We need a fixed axle for the rear wheel of a rubber track, 40 a year. Distances are from the wheel's middle.

Two 608 bearings (bore 8 mm) sit from 8 to 15 mm on each side. With a tube between them and a ring outside each, they form a stack 40 mm long. Side plates 3 mm thick close on that stack at ±20 mm. On the inner side a 1.9 mm hull wall lies behind the plate. Plates and wall have level slots 6.6 mm wide, along which the axle slides to tension the track.

Outside each end comes a collar, 7 mm long with a 6.2 mm bore, then an M6 lock nut up to 8 mm high. The nuts must clamp plates and stack together, and the axle must not turn while they are tightened. At worst the loaded robot rests on this one wheel with 265 N.

The axle is a bar turned from 303 stainless steel, with both bearing seats cut in one pass. Each plate takes 133 N about 10 mm from the nearer bearing's middle. That bends the 8 mm body with 32 × 1330 / (π × 8³) = 26 MPa.

Between the plates the body is 39.6 mm long, 0.4 mm less than the stack. The nuts therefore squeeze the stack and not the axle's shoulders.

On the inner side the body runs on another 2.8 mm into the plate's slot. Two milled flats there, 6.4 mm apart, slide in the 6.6 mm slot and take the nut's torque.

Both ends are M6. They reach 38.5 mm outward and 40.5 mm inward, because the hull wall adds thickness on that side. Each stands about 0.5 mm out of the highest lock nut, so the locking ring grips the thread.

The model, in FreeCAD:

```python
"""Idler axle."""

import math
import FreeCAD as App
import Part
from FreeCAD import Vector

EDGE = 0.4
SLIP = 0.01  # off a shaft that slides into a bearing or a reamed bore
AXLE_D = 8
AXLE_L = 39.6
STUD_D = 6
STUD_IN = 40.5
STUD_OUT = 38.5
AXLE_FLATS = 6.4
AXLE_FLATS_L = 2.8


def broken(points):
    """A turned outline of (radius, z) corners; a third number chamfers that corner."""
    out = []
    for k, (r, z, *chamfer_size) in enumerate(points):
        if not chamfer_size:
            out.append((r, z))
            continue
        for other in (points[k - 1], points[(k + 1) % len(points)]):
            share = chamfer_size[0] / math.dist((r, z), other[:2])
            out.append((r + (other[0] - r) * share, z + (other[1] - z) * share))
    return out


def half_section(points):
    corners = [Vector(r, 0, z) for r, z in broken(points)]
    return Part.Face(Part.makePolygon(corners + corners[:1]))


def axle_end(shoulder, tip):
    return [((AXLE_D - SLIP) / 2, shoulder, EDGE), (STUD_D / 2, shoulder), (STUD_D / 2, tip, 0.7), (0, tip)]


AXLE_ENDS = axle_end(-AXLE_L / 2 - AXLE_FLATS_L, -STUD_IN), axle_end(AXLE_L / 2, STUD_OUT)

axle = half_section(AXLE_ENDS[0][::-1] + AXLE_ENDS[1]).revolve(Vector(0, 0, 0), Vector(0, 0, 1), 360)
for y in (-AXLE_FLATS / 2 - AXLE_D, AXLE_FLATS / 2):
    corner = Vector(-AXLE_D / 2, y, -AXLE_L / 2 - AXLE_FLATS_L)
    axle = axle.cut(Part.makeBox(AXLE_D, AXLE_D, AXLE_FLATS_L, corner))

result = axle
Part.show(result)
```
